- A tall carrier rack swings half a turn by hand on two pins, one at each end, and then rides round on a rotor at 300 rpm. This is the pin at its top.
- Datum: the upper face of the rack's end plate, which is 8 mm thick and has a 16 mm hole on the swing axis.
- The pin turns in a polymer bush on the rotor. The bush's flange, 30 mm across, begins 38 mm above the datum; its bore is 15.93 mm and ends 53 mm above.
- The rack's weight rests on the lower pin. Up here it needs 1.5 mm of end play.
- Load: the loaded rack weighs about 17 kg and rides at a radius of 0.3 m. Half its pull comes here, 17 x 31.4² x 0.3 / 2 = 2.5 kN sideways. The pin doesn't turn under this load.
- Sprayed with water at 60 °C and surfactant; may not rust or shed.
- Four per machine, 120 a year.

The 38 mm between end plate and bush decide the shape. The load acts about 44 mm above the plate, so the pin's root sees 2500 N x 44 mm = 110 N m. A plain pin of the bush's size would be stressed to about 285 MPa there, and 316L softened by welding yields at about 200. So the pin is 28 mm thick up to 36.5 mm, which brings the root down to 51 MPa.

Only the journal above is thin, at 15.8 mm. It runs with 0.13 mm of play, and its own root, 8 mm below the load, sees about 50 MPa. The shoulder stops 1.5 mm short of the bush's flange, which is the end play. A chamfer leads the journal into the bush.

Below, a spigot 8 mm long centres the pin in the end plate for welding. Every surface is round on one axis, so it is turned from bright 316L bar.

The part in OpenSCAD (millimetres):

```openscad
// Upper pivot.

$fn = 96;

WHEEL_Z = 1682;
WHEEL_T = 12;
JOURNAL_D = 16;
BUSH_FLANGE = 3;
JOURNAL_PLAY = 0.2;  // pressing the bush in takes 0.07 of it
LADDER_END_PLAY = 1.5;
LADDER_Z = [729, 1645];
END_T = 8;

TOP_SUPPORT_Z = WHEEL_Z + WHEEL_T;
shoulder = TOP_SUPPORT_Z - BUSH_FLANGE - LADDER_END_PLAY - LADDER_Z[1] - END_T;

d = JOURNAL_D - JOURNAL_PLAY;
tip = shoulder + BUSH_FLANGE + WHEEL_T;

// Revolves a closed profile of [diameter, z] about the z axis.
module turned(profile) {
    rotate_extrude()
        polygon([for (p = profile) [p[0] / 2, p[1]]]);
}

turned([
    [0, -END_T],
    [JOURNAL_D - 0.2, -END_T],
    [JOURNAL_D - 0.2, 0],
    [28, 0],
    [28, shoulder],
    [d, shoulder],
    [d, tip - 1],
    [d - 2, tip],
    [0, tip]
]);
```
